A bolt cutter's handle runs from a steel lever to a moulded grip. Put the datum at the shoulder of the lever's shank, with x along the shank. The shank is 20.4 mm across and 80 mm long, with two flats 17.1 mm apart, parallel to the plane in which the handle is loaded, and a groove in each flat centred 28 mm from the shoulder; the shoulder's root has a 2 mm radius. The handle ends 640 mm along x and 29 mm inward, turned 9 degrees inward. The grip is made for a 25 mm outside diameter, covers the last 157 mm, and needs a 5 mm hole on the inner side 141 mm from the end. The hand presses inward with 870 N, 565 mm from the shoulder. Mass counts, since the tool is carried; 40,000 a year.

The worst place is where the shank ends: 870 N x 485 mm = 420 Nm. With a 2.2 mm wall that gives about 520 MPa, too much for mild steel. I use drawn 42CrMo4 tube, bought quenched and tempered to 30 HRC with 800 MPa yield, which needs no heat treatment after forming.

The 20.6 mm bore slips over the shank. The first 79 mm are then swaged to 21.5 mm over the flats, so the tube cannot turn, and a 1.5 mm deep dent pressed into each groove stops it pulling off. The sides stay round, where the bending is carried, and the section returns to full round over 40 mm. The 1.2 mm chamfer in the mouth is too small to clear the shank's 2 mm root radius alone: with the tube against the shoulder, both edges of the chamfer would cut 0.17 mm into the root. So the tube starts 0.8 mm from the shoulder, a gap that the swaging fixture holds; the chamfer then ends 2 mm from the shoulder, where the root radius ends too, and clears.

The bend has a 200 mm radius, eight diameters, and leaves about 169 mm straight for the grip.

The part in CadQuery (millimetres):

```python
"""Handle tube. As swaged onto the shank of its lever, which it grips all round."""

import math

import cadquery as cq

SHANK_D = 20.4
SHANK_L = 80
TUBE_D, TUBE_WALL = 25, 2.2
TUBE_EDGE, TUBE_MOUTH = 0.3, 1.2                # chamfers: outside, and over the shank's root
TUBE_GAP = 0.8                                  # off the shoulder, so that the mouth clears the root
TO_BEND, FROM_BEND, BEND, BEND_R = 457, 185, 9, 200
SWAGE_H, SWAGE_R, SWAGE_BLEND = 21.5, 5, 40     # over the flats; the sides stay round, so that the shank enters
DENT_X, DENT_L, DENT_R, DENT_DEPTH = 28, 24, 4.5, 1.5
GRIP_ROWS = [(0, -16, 16.1, 15.9), (20, -15.5, 16, 15.8), (50, -15.5, 16, 15.6), (80, -15.7, 16.2, 15.4),
             (110, -16, 16.4, 15.4), (132, -16, 16.3, 15.4), (147, -16.4, 16.2, 15.5), (160, -18.5, 16.2, 15.8)]
GRIP_L = GRIP_ROWS[-1][0]
GRIP_END = 3
STAKE_X = 16
STAKE_D = 5
SIDES = (1, -1)
TUBE_END = cq.Location((TO_BEND, 0, 0), (0, 0, 1), -BEND) * cq.Location((FROM_BEND, 0, 0))
GRIP_MOUTH = TUBE_END * cq.Location((GRIP_END - GRIP_L, 0, 0))      # pressed home on the tube's end
STAKE = cq.Location((STAKE_X, -TUBE_D / 2, 0), (1, 0, 0), 90)       # on the tube's skin, z outward


def dents(radius):
    """The two punches that dent a tube into its shank, with this nose radius."""
    half = DENT_L / 2
    diagonal = radius * math.sqrt(0.5)
    punch = (
        cq.Workplane("XY")
        .moveTo(-half - radius, 0)
        .threePointArc((-half - diagonal, diagonal), (-half, radius))
        .lineTo(half, radius)
        .threePointArc((half + diagonal, diagonal), (half + radius, 0))
        .close()
        .revolve(360, (0, 0, 0), (1, 0, 0))
    )
    return [punch.translate((DENT_X, 0, side * (SWAGE_H / 2 + DENT_R - DENT_DEPTH))) for side in SIDES]


def bent_bar(start, diameter):
    """The round run of a handle, from start to its end."""
    angle = math.radians(BEND)
    tangent = BEND_R * math.tan(angle / 2)
    end = TUBE_END.toTuple()[0]
    path = (
        cq.Workplane("XY")
        .moveTo(start, 0)
        .lineTo(TO_BEND - tangent, 0)
        .tangentArcPoint(
            (TO_BEND + tangent * math.cos(angle), -tangent * math.sin(angle)), relative=False
        )
        .lineTo(end[0], end[1])
        .wire()
    )
    return cq.Workplane("YZ", origin=(start, 0, 0)).circle(diameter / 2).sweep(path)


def swaged_bar(inset):
    section = (
        cq.Sketch()
        .circle(SHANK_D / 2 + TUBE_WALL - inset)
        .rect(2 * TUBE_D, SWAGE_H - 2 * inset, mode="i")
        .clean()
    )
    if not inset:
        section = section.vertices("<Y or >Y").fillet(SWAGE_R)
    ring = cq.Sketch().circle(TUBE_D / 2 - inset)

    blend = (
        cq.Workplane("YZ", origin=(SHANK_L, 0, 0))
        .placeSketch(section, ring.moved(cq.Location((0, 0, SWAGE_BLEND))))
        .loft()
    )
    bar = (
        blend
        .union(cq.Workplane("YZ", origin=(TUBE_GAP, 0, 0)).placeSketch(section).extrude(SHANK_L - TUBE_GAP))
        .union(bent_bar(SHANK_L + SWAGE_BLEND, TUBE_D - 2 * inset))
    )
    for punch in dents(DENT_R + inset):
        bar = bar.cut(punch)
    return bar


outside = swaged_bar(0)
inside = swaged_bar(TUBE_WALL)

tube = outside.faces("<X or >X").edges().chamfer(TUBE_EDGE).cut(inside)
mouth = tube.faces("<X").val().innerWires()[0]
tube = tube.newObject(mouth.Edges()).chamfer(TUBE_MOUTH)

stake_hole = (
    cq.Workplane(cq.Plane(GRIP_MOUTH * STAKE))
    .circle(STAKE_D / 2)
    .extrude(3 * TUBE_WALL / 2, both=True)
)

result = tube.cut(stake_hole)
```
